A cast-resin insulator drives the copper stem of a vacuum contact. One part, cast into the insulator's lower end, must fasten it to the stem and clamp a copper shunt between them. Lengths are in mm from the insulator's lower face.

- Inside the resin, the metal of the opposite rod begins 31 from this face. The two ends must stay insulated from each other at 5 kV.
- Outside, in order: room for a spanner, a conical spring washer 2.5 thick, the shunt 6 thick with a 10.5 hole, and the stem.
- The stem has an M10 thread 19 deep in soft copper. Tightening torque is 20 N·m, none of which may pass through the resin.
- In service the stem pulls with 135 N, with a blow at each of 200,000 openings.
- Yearly quantity: 1,200, three to a contactor.

Tightening loads this part far more than service does: 20 N·m on M10 clamps with roughly 20 / (0.2 × 0.010) = 10,000 N, against a pull of 135. I turn it from hexagon bar of free-cutting steel, 16 mm across flats, whose flats serve spanner and anchorage.

An 8 mm collar of that hexagon stands outside the resin. The spanner grips it and it presses on the washer, so the torque goes straight into the thread.

Inside the resin a 10 mm neck, 9 long, leads to a 7 mm head. Resin closes behind the head against pull, and round its flats against turning. The head ends 16 mm deep, which leaves 15 mm of resin to the opposite rod.

The shank runs 24 mm beyond the collar. Washer and shunt take 8.5, and 15.5 mm engage the copper, over one and a half diameters. The 19 mm thread leaves 3.5 spare, so the stud clamps before it bottoms.

CAD program (CadQuery, mm):

```python
"""Stem stud, drawn upside down: z = 0 is the insulator's lower face, and the shank points up. Its head and neck are cast into the insulator below z = 0; the collar takes the spanner and clamps the shunt."""

import math
import cadquery as cq

STUD_HEAD = (16, 16)
STUD_NECK = 9
STUD_COLLAR = 8
STUD_L = 32


def hexagon_chamfer(flats, z, way):
    """Radius and z at both ends of the chamfer that takes the corners off a hexagon's face; the hexagon lies that way from it."""
    corner = flats / 2 / math.cos(math.radians(30))
    return [(flats / 2 - 0.1, z), (corner + 0.1, z + way * (corner - flats / 2) * 0.8)]


def hexagon(flats, z):
    """A hexagon about z with its corners chamfered at both ends."""
    corner = flats / 2 / math.cos(math.radians(30))
    envelope = (
        cq.Workplane("XZ")
        .polyline([(0, z[0]), *hexagon_chamfer(flats, z[0], 1), *hexagon_chamfer(flats, z[1], -1)[::-1], (0, z[1])])
        .close()
        .revolve(360, (0, 0, 0), (0, 1, 0))
    )
    return cq.Workplane("XY", origin=(0, 0, z[0])).polygon(6, 2 * corner).extrude(z[1] - z[0]).intersect(envelope)


shank = cq.Workplane("XY").circle(5).extrude(STUD_L).faces(">Z").chamfer(1)
neck = cq.Workplane("XY", origin=(0, 0, -STUD_NECK)).circle(STUD_HEAD[0]).circle(5).extrude(STUD_NECK)

result = hexagon(STUD_HEAD[0], (-STUD_HEAD[1], STUD_COLLAR)).cut(neck).union(shank)
```
